- Limits how far a hinged model jaw opens, together with another stop further back.
- Fixed in the upper cheek, an aluminium sheet 2.5 mm thick, 8.2 mm from the pivot axis.
- Datum: that cheek's inner face. The lower cheek, also 2.5 mm thick, lies from 1.5 to 4.0 mm inward, and its edge must run against the stud at full opening.
- A latch sweeps over the outer face of the upper cheek with only 0.3 mm clearance.
- About 135 N across the stud when a hand forces the jaw open.
- Must not loosen; never removed.
- Two in each product, 12,000 a year.

With 0.3 mm outside the cheek there is no room for a screw head or nut, so the stud is riveted flush. It is cold headed from C10C wire and nickel plated. The 2.5 mm tail fills the cheek's thickness and is set into a countersink, where it spreads to 3.6 mm.

The body is 3.5 mm across, and its shoulder seats on the inner face, which backs it against tilting. It is 3.7 mm long: it crosses the 1.5 mm gap and overlaps the lower cheek by 2.2 mm of its 2.5. The end is rounded by 0.6 mm, so that it doesn't catch the edge as it arrives.

135 N acting about 2.3 mm from the shoulder is 310 N·mm, or 74 MPa in the body. If the tail alone took it, that would be about 200 MPa, so the rivet must be set tight.

CAD program (CadQuery, mm):

```python
"""Stop stud. As riveted; the shoulder stands on z = 0."""

import cadquery as cq

SHEET = 2.5
PIN_EDGE_R = 0.6
STUD_D = 3.5
STUD_L = 3.7
TAIL_D = 2.5
CLINCH_D = 3.6

result = (
    cq.Workplane("XZ")
    .polyline([
        (0, -SHEET),
        (CLINCH_D / 2, -SHEET),
        (TAIL_D / 2, (CLINCH_D - TAIL_D) / 2 - SHEET),
        (TAIL_D / 2, 0),
        (STUD_D / 2, 0),
        (STUD_D / 2, STUD_L),
        (0, STUD_L),
    ])
    .close()
    .revolve(360, (0, 0, 0), (0, 1, 0))
    .faces(">Z")
    .edges()
    .fillet(PIN_EDGE_R)
)
```
